The weighing pan of a 0.1 mg balance rests on a brass cone and lifts off for cleaning. This part joins the pan to the cone.

Heights are from the cone's base.
- Cone: 12 mm across at its base, 8.85 mm at its top, 9 mm up; 20° included.
- Pan: stainless, 90 mm across, 0.35 N, flat underneath; its underside lies 17.4 mm up.
- A fixed collar surrounds the cone: bore 18.2 mm, outside 22 mm, top 11.7 mm up. Pan and cone sink 4.2 mm together under a hard push, and nothing may touch the collar.
- The pan must stay on with 1.2 N placed 30 mm off centre, and come off by hand.
- Static charge must pass from pan to cone.
- The weighing mechanism carries this part's weight all the time, so every gram counts.
- Volume: 3,000 a year.

Weight and charge decide the material: bare aluminium conducts, and this part weighs 6 g where steel would weigh 18 g. It is turned from bar in one clamping, so flange and taper run true to each other.

The taper matches the cone but is 10 mm deep, 1 mm more than the cone is high, so the part seats on its flanks and never on the cone's tip. A 20° taper gripped over 9 mm holds a load up to 9 / (2 x tan 10°) = 26 mm off centre without any friction. The 1.2 N at 30 mm, together with the pan's own weight, acts at about 22 mm. The taper lets go by itself if friction stays below tan 10° = 0.18, which is to be tested.

The 15 mm hub leaves 1.6 mm to the collar's bore. The flange, 28 mm wide and 1 mm thick, gives 560 mm² for conductive glue. Its underside still clears the collar by 0.5 mm when the pan has sunk.

The part in CadQuery (millimetres):

```python
"""Pan socket."""

import cadquery as cq

PAN_Z = 101
PAN_T = 0.6
CONE_Z, CONE_D, CONE_TIP, CONE_L = 83, 12, 8.5, 10  # 20 degrees included, so that the pan stays on under 1.2 N placed 30 mm off centre
SOCKET_D = 15
SOCKET_FLANGE = 28
SOCKET_T = 1


def turned(*profile):
    """A body of revolution about z from (r, z) corners."""
    return cq.Workplane("XZ").polyline(profile).close().revolve(360, (0, 0), (0, 1))


SOCKET_H = PAN_Z - PAN_T - CONE_Z

hub, flange = SOCKET_D / 2, SOCKET_FLANGE / 2

result = turned(
    (CONE_D / 2, 0),
    (hub - 0.5, 0),
    (hub, 0.5),
    (hub, SOCKET_H - SOCKET_T),
    (flange, SOCKET_H - SOCKET_T),
    (flange, SOCKET_H),
    (CONE_TIP / 2, SOCKET_H),
    (CONE_TIP / 2, CONE_L),
)
```
